- Keeps the inner rings of two 6011 wheel bearings apart on a spindle of 55.01 mm.
- The outer rings are held 4.00 mm apart by a rib in the hub, with an 84 mm bore.
- The inner rings' end faces are flat from 57 to 68 mm across. The seals begin just outside that and must not be touched.
- The rings must not be forced against each other sideways.
- Side thrust from the wheel: up to 1.5 kN.
- Sealed space, no movement between the part and the rings.
- 600 a year.

Only the length matters here. It has to equal the hub's 4 mm rib, or the balls run under side load. So the ring is turned from tube, parted off, and ground to 4 mm.

The bore is 55.4 mm, which slides over the spindle without gripping it. The outside is 63 mm: that bears on the rings' flat faces from 57 to 63 mm and stays 2.5 mm inside the seals' edge.

The thrust gives 1,500 N / 565 mm² = 2.7 MPa, so strength decides nothing. I choose free-cutting steel, 11SMnPb30, because it parts off cleanly.

The part in FreeCAD (millimetres):

```python
"""Bearing spacer."""

import FreeCAD as App
import Part
from FreeCAD import Vector

BEARING_IN = 55
BEARING_W = 18
HUB_L = 40
SPACER = (BEARING_IN + 0.4, 63, HUB_L - 2 * BEARING_W)


def ring(bore, d, height):
    outer = Part.makeCylinder(d / 2, height)
    hole = Part.makeCylinder(bore / 2, height + 2, Vector(0, 0, -1))
    return outer.cut(hole)


result = ring(*SPACER)
Part.show(result)
```
